The robot's two eye lamps shine out through a dark window in its helmet, and this piece fills that window. From the middle of the window's upper edge, which dips 2.3 mm there, the opening reaches 17.2 mm to each side and 16.5 mm down, where it narrows to 7 mm. Helmet walls are 1.8 mm thick. The face is nearly flat from top to bottom but falls back about 7.7 mm at 16 mm off centre. The 3 mm blue lamps stand 7.5 mm either side of centre, their tips about 6 mm behind the outer face. Unlit, they should hardly show. Children will pick at the edges and drop the robot on its face, and no small piece may come out forwards. We fit 150,000 a year, from behind, before the helmet is closed.

It has to pass light and survive a drop on the face, so I take tinted polycarbonate, injection moulded; a brittle clear plastic could leave splinters. The pane is 1.8 mm thick and follows the helmet's curve 0.5 mm below its surface, so that the helmet's edge takes most scrapes. It fits the opening with 0.12 mm all round.

Behind the window a flange reaches 1.3 mm past the edge, above and below, over the middle 21 mm. It can't pass through the opening, so nails can't pull the visor out, and it gives a face for the glue. The pane's rim is thicker, which ties the flange to it. About 3.5 mm of air is left in front of the lamps. Pane and flange draw from front and back, without side cores.

CAD program (CadQuery, mm):

```python
"""Visor. X runs across, Y up and Z forward from the plane where the helmet's halves meet; the middle of the window's upper edge is at X = 0, Y = 285."""

import math
import cadquery as cq


def paired(half):
    """A whole outline from its right half."""
    return half + [(-p[0], *p[1:]) for p in half[::-1] if p[0]]


WALL = 1.8
DRAFT = 1.5
SKIRT = 14  # how far the forms run on under the parting
HEAD_LOW = 262.3
HEAD_HIGH = 303.5
HEAD_WIDE = [(261, 10), (265, 17), (270, 22.3), (276, 24), (284, 23.6), (291, 22.4), (297, 19), (304.5, 11.6)]
HEAD_DEEP = (18, 21, 22, 23, 23.5, 22, 19, 14)
VISOR = paired([(3.5, 268.5, 4), (9, 271.5), (16.3, 280.5, 4), (17.2, 287.3), (4, 286.8), (0, 285)])
EYE_Z = 282


def moved_in(points, by):
    """The corners of an anticlockwise polygon whose sides are each moved inward by their own distance."""
    lines = []
    for a, b, d in zip(points, points[1:] + points[:1], by):
        way = (b - a) / abs(b - a)
        lines.append((a + 1j * way * d, way))
    return [p + u * ((q - p) * v.conjugate()).imag / (u * v.conjugate()).imag for (p, u), (q, v) in zip(lines[-1:] + lines, lines)]


def rim(outline, less, z):
    """A closed wire at height z, less inside an outline of (x, y) or (x, y, corner radius)."""
    points = [complex(*p[:2]) for p in outline]
    if sum((a.conjugate() * b).imag for a, b in zip(points, points[1:] + points[:1])) < 0:
        return rim(outline[::-1], less, z)
    points, corners, edges = moved_in(points, [less] * len(points)), [], []
    at = lambda p: cq.Vector(p.real, p.imag, z)
    for k, (p, given) in enumerate(zip(points, outline)):
        come, go = p - points[k - 1], points[(k + 1) % len(points)] - p
        turn = math.atan2((go / come).imag, (go / come).real)
        radius = max(given[2] - less * math.copysign(1, turn), 0.3) if len(given) > 2 else 0
        back = min(radius * math.tan(abs(turn) / 2), 0.48 * abs(come), 0.48 * abs(go))
        a, b = p - come / abs(come) * back, p + go / abs(go) * back
        corners.append((a, (a + b) / 2 + (p - (a + b) / 2) * math.cos(turn / 2) / (1 + math.cos(turn / 2)), b))
    for (a, middle, b), following in zip(corners, corners[1:] + corners[:1]):
        if a != b:
            edges.append(cq.Edge.makeThreePointArc(at(a), at(middle), at(b)))
        edges.append(cq.Edge.makeLine(at(b), at(following[0])))
    return cq.Wire.assembleEdges(edges)


def slab(outline, top=70, base=2 - SKIRT, less=0, draft=DRAFT, at=0):
    """A drafted prism that has its outline at height at. A negative draft widens it upward."""
    lean = lambda z: less + (z - at) * math.tan(math.radians(draft))
    return cq.Solid.makeLoft([rim(outline, lean(z), z) for z in (base, top)], True)


def oblong(x0, x1, y0, y1):
    return [(x0, y0), (x1, y0), (x1, y1), (x0, y1)]


def row_at(rows, y):
    """The row at y, on curves that pass through the given rows and never overshoot them."""
    rates = [[(v - u) / (b[0] - a[0]) for u, v in zip(a, b)] for a, b in zip(rows, rows[1:])]
    slopes = [rates[0], *([2 * p * q / (p + q) if p * q > 0 else 0 for p, q in zip(a, b)] for a, b in zip(rates, rates[1:])), rates[-1]]
    k = sum(r[0] <= y for r in rows[1:-1])
    h = rows[k + 1][0] - rows[k][0]
    t = (y - rows[k][0]) / h
    return [(1 + 2 * t) * (1 - t) ** 2 * a + t * (1 - t) ** 2 * h * p + t * t * (3 - 2 * t) * b + t * t * (t - 1) * h * q for a, b, p, q in zip(rows[k], rows[k + 1], slopes[k], slopes[k + 1])]


def facets(rows, y, draft):
    """The six corners of a half section: foot, flank, chamfer, crown, chamfer, flank, foot."""
    before, (_, x0, x1, high, c0, c1, e0, e1), after = (row_at(rows, y + d) for d in (-1, 0, 1))
    lean0, lean1 = (math.tan(math.radians(draft)) * math.hypot(1, (after[i] - before[i]) / 2) for i in (1, 2))
    return [complex(x1 + lean1 * SKIRT, -SKIRT), complex(x1 - lean1 * (high - e1), high - e1), complex(x1 - lean1 * (high - e1) - c1, high),
            complex(x0 + lean0 * (high - e0) + c0, high), complex(x0 + lean0 * (high - e0), high - e0), complex(x0 - lean0 * SKIRT, -SKIRT)]


def hull(rows, less=0, crisp=(3, 3, 3), draft=3):
    """A smooth half body along Y, less inside the rows (y, x0, x1, height, chamfers along x at x0 and x1, chamfers down at x0 and x1).
    crisp: how flat its flanks, chamfers and crown are, from 1 (round) up."""
    low, high, net = rows[0][0], rows[-1][0], []
    count = round((high - low) / 2)
    for y in (low + (high - low) * k / count for k in range(count + 1)):
        before, shape, after = (facets(rows, y + d, draft) for d in (-2, 0, 2))
        drifts = [(after[n] + after[n + 1] - before[n] - before[n + 1]) / 8 * abs(shape[n + 1] - shape[n]) / (shape[n + 1] - shape[n]) for n in range(5)]
        corners = moved_in(shape, [less * math.hypot(1, drift.imag) for drift in drifts] + [0])
        under = lambda foot, knee: knee + (foot - knee) * min(2 * max(knee.imag, 0.5) / (knee.imag + SKIRT), 0.9)
        corners, line = [under(corners[0], corners[1]), *corners[1:5], under(corners[5], corners[4]), corners[5]], [corners[0]]
        for a, b, n in zip(corners, corners[1:], (*crisp, *crisp[1::-1], 1)):
            line += [a + (b - a) * m / n for m in range(n)]
        line.append(corners[-1])
        for _ in range(2):  # round the corners off
            line = [line[0], *(a + (b - a) * t for a, b in zip(line, line[1:]) for t in (0.25, 0.75)), line[-1]]
        net.append([cq.Vector(p.real, y, p.imag) for p in line])
    skin = cq.Face.makeSplineApprox(net, tol=0.15, minDeg=3)
    edges = sorted(skin.Edges(), key=lambda e: e.Center().y)
    ends, feet = edges[::3], edges[1:3]
    bases = [cq.Edge.makeLine(end.startPoint(), end.endPoint()) for end in ends]
    caps = [cq.Face.makeFromWires(cq.Wire.assembleEdges(loop)) for loop in ([ends[0], bases[0]], [ends[1], bases[1]], [*feet, *bases])]
    return cq.Solid.makeSolid(cq.Shell.makeShell([skin, *caps])).fix()


def centred(rows):
    """Rows (y, half width, height, chamfer along x, chamfer down) of a body that is the same left and right."""
    return [(y, -half, half, high, c, c, e, e) for y, half, high, c, e in rows]


def head_skin(less=0):
    full = 0.64
    return hull(centred([(z, wide, deep, full * wide, full * deep) for (z, wide), deep in zip(HEAD_WIDE, HEAD_DEEP)]), less, (1, 1, 1), 2)


# the flange behind the window
flange = (
    cq.Workplane(obj=head_skin(WALL).scale(0.99).translate(cq.Vector(0, EYE_Z, -4) * 0.01))
    .intersect(cq.Workplane(obj=slab(VISOR, 30, 0, -1.3, 1, 20)))
    .intersect(cq.Workplane(obj=slab(oblong(-11, 11, HEAD_LOW, HEAD_HIGH), 30)))
)
outside = (
    cq.Workplane(obj=head_skin(0.5))
    .intersect(cq.Workplane(obj=slab(VISOR, 30, 0, 0.12, 1, 20)))
    .union(flange)
)

window = cq.Workplane(obj=head_skin(WALL + 0.5)).intersect(cq.Workplane(obj=slab(VISOR, 30, 0, 1.8, 1, 20)))
inside = cq.Workplane(obj=head_skin(WALL + 1.5)).union(window)

result = outside.cut(inside)
```
